- Supports the upper end of a fixed gear pin in a servo's moulded cover.
- Datum: the face of the cover's boss, z = 0, with positive z out toward the gears.
- Pin: hardened steel, 2.37 mm, ends at z = −2. It must slide in when the cover is closed.
- Boss: glass-filled nylon, 8.6 mm outside, able to take a hole 2.3 mm deep.
- Side load from the pin: up to about 400 N in short peaks.
- A steel gear turns on the pin at up to 460 rpm. Its end face lies at z = 0.35 and needs a thrust face with 0.1 mm of float.
- Greased, indoors; 10,000 a year.

On bare nylon the pin would press with about 400/(2.37 × 2) = 84 MPa. A brass bush 6 mm across and 2.2 mm deep spreads the same load to 400/(6 × 2.2) = 30 MPa and leaves 1.3 mm of boss wall round it.

Free-cutting C360 is turned, knurled and reamed in one holding. The knurl measures 6.04 mm for a press into a 6 mm hole, and its leading end is chamfered.

The bore is 2.39 mm, 0.02 mm over the pin, with a chamfer at the mouth to find the pin as the cover closes. A flange 0.25 mm thick stands out of the boss and leaves the gear its 0.1 mm of float. Steel then rubs on greased brass instead of glass-filled nylon. At 6.8 mm across, the flange also stops the bush at the boss face.

CAD program (build123d, mm):

```python
"""Pin bush. Flange up, its underside on z = 0."""

from build123d import *

PRESS = 0.02
CLOSE_RUN = 0.03
CENTRE_BORE = 2.4            # of the gear that turns on the pin
CENTRE_PIN = (CENTRE_BORE - CLOSE_RUN, 18.5)
BUSH_D, BUSH_L, BUSH_FLANGE_D, BUSH_FLANGE_T = 6, 2.2, 6.8, 0.25  # the centre pin's seat in the top cover


def section(*points):
    """Half a section of a round piece, from (diameter, height) points."""
    with BuildSketch(Plane.XZ) as half:
        with BuildLine():
            Polyline(*[(d / 2, z) for d, z in points], close=True)
        make_face()
    return half.sketch


# The seat is knurled, and drawn smooth
d, bore = BUSH_D + 2 * PRESS, CENTRE_PIN[0] + PRESS
with BuildPart() as bush:
    revolve(section((bore, -BUSH_L), (d - 0.3, -BUSH_L), (d, 0.3 - BUSH_L), (d, 0), (BUSH_FLANGE_D, 0), (BUSH_FLANGE_D, BUSH_FLANGE_T),
                    (bore + 0.4, BUSH_FLANGE_T), (bore, BUSH_FLANGE_T - 0.2)), Axis.Z)

result = bush.part
```
